A small camera tilts by hand between two metal walls and must stay where it is put. This piece fills the window in the right wall and guides the camera. 600 a year.

In mm from the tilt axis (forward, up):
- The window's corners are (-7.4, -7.5), (-9.2, 7.5), (-5.5, 14), (0, 14.5), (5, 9.5), (8, 2.5) and (6.1, -5.2), rounded 1.5. The wall is 3.5 thick, but only 1.9 at the lower edge, flush inside.
- The camera is 19 wide and 19 high, and reaches from 8 behind the axis to 5.5 ahead. Its side is 4 from the wall's inner face and has an M2 thread on the axis.
- An M2 screw with a disc spring, 4.75 across, presses with 60 N from outside.

The camera weighs 8 g. It tilts from level to 45 degrees up and must stop at both ends.

Friction holds the tilt, so the cheek lies flat against the camera's side and the spring squeezes it there. With an equal squeeze on the far side, 2 x 60 N x 0.2 x 5 mm gives about 0.12 N m, far more than an 8 g camera needs and still easy by hand.

A rim 4 mm thick fills the gap to the wall and overlaps the window by 1 mm, so the cheek can't pass outward. The plug has 0.25 mm of play in the window. Seven small crush ribs, 0.1 mm tight, take up that play along its edges. They are 1.9 mm long, to match the thin lower edge.

One 4.4 mm peg makes both stops. It stands over the camera's top, 4.8 mm behind the axis, and meets that face at level and again at 45 degrees.

The spring sits in a 5.3 mm counterbore. The piece is printed in PA12, which needs no mould for this angular shape.

The part in build123d (millimetres):

```python
"""Right cheek. An angular, ribbed plug in the wall's window; its rim bears on the inner face, and the camera on the rim. Its peg meets the camera's top at both ends of the tilt.
x is forward, y up, and z outward from the wall's inner face; the tilt axis passes through PIVOT."""

import math
from build123d import *

SOLE = 5
CAGE_X = 13.5
CAGE_T = 3.5
WINDOW_R = 1.5
CAGE_OPENING = [(68.5, SOLE, 0), (65.8, 28, WINDOW_R), (69.5, 34.5, WINDOW_R), (75, 35, WINDOW_R), (80, 30, WINDOW_R), (83, 23, WINDOW_R), (78.5, SOLE, 0)]  # the wall's whole opening; the window is the part above the sill
Z_SILL = (13, 15.3)
SILL_T = 1.9
CHEEK_SINK, CHEEK_RIM, CHEEK_PLAY, CHEEK_HOLE, CHEEK_BEVEL = 0.6, 1, 0.25, 2.4, 0.4
RIB_R, RIB_GRIP, RIB_TAPER = 1, 0.1, 6  # crush ribs round the cheek
DISC_SEAT_D = 5.3
DISC_SINK = 0.5
PIVOT = (75, 20.5)
CAMERA_MOST = 45
CAMERA_W = 19
TILT_STOP_D, TILT_STOP_L = 4.4, 3.5
UP = (Align.CENTER, Align.CENTER, Align.MIN)
DOWN = (Align.CENTER, Align.CENTER, Align.MAX)


def outline(corners):
    """The face inside corners (x, y, radius)."""
    with BuildSketch() as shape:
        with BuildLine():
            FilletPolyline(*[c[:2] for c in corners], radius=[c[2] for c in corners], close=True)
        make_face()
    face = shape.face()
    return face if face.normal_at().Z > 0 else -face


def on_edge(foot, top, z, radius=0):
    """The corner at height z on a straight edge."""
    return foot[0] + (top[0] - foot[0]) * (z - foot[1]) / (top[1] - foot[1]), z, radius


REAR_LEG, FRONT_LEG = CAGE_OPENING[:2], CAGE_OPENING[:-3:-1]
CAGE_WINDOW = [on_edge(*REAR_LEG, Z_SILL[0], WINDOW_R), *CAGE_OPENING[1:-1], on_edge(*FRONT_LEG, Z_SILL[1], WINDOW_R)]

half = math.radians(CAMERA_MOST / 2)
reach, plug = (CAMERA_W + TILT_STOP_D) / 2, CAGE_T - CHEEK_SINK
ribs = [edge.center() for edge in offset(outline(CAGE_WINDOW), RIB_GRIP - RIB_R).edges().filter_by(GeomType.LINE)]
with BuildPart() as cheek:
    with BuildSketch():
        offset(outline(CAGE_WINDOW), CHEEK_RIM)
    extrude(amount=CAMERA_W / 2 - CAGE_X)
    with BuildSketch():
        offset(outline(CAGE_WINDOW), -CHEEK_PLAY)
    extrude(amount=plug)
    chamfer(cheek.edges().group_by(Axis.Z)[-1], CHEEK_BEVEL)
    with Locations(ribs):
        Cone(RIB_R, RIB_R - SILL_T * math.tan(math.radians(RIB_TAPER)), SILL_T, align=UP)
    with Locations((PIVOT[0] - reach * math.tan(half), PIVOT[1] + reach)):
        Cylinder(TILT_STOP_D / 2, CAGE_X - CAMERA_W / 2 + TILT_STOP_L, align=DOWN)
    with Locations((*PIVOT, plug)):
        CounterBoreHole(CHEEK_HOLE / 2, DISC_SEAT_D / 2, DISC_SINK)

result = cheek.part
```
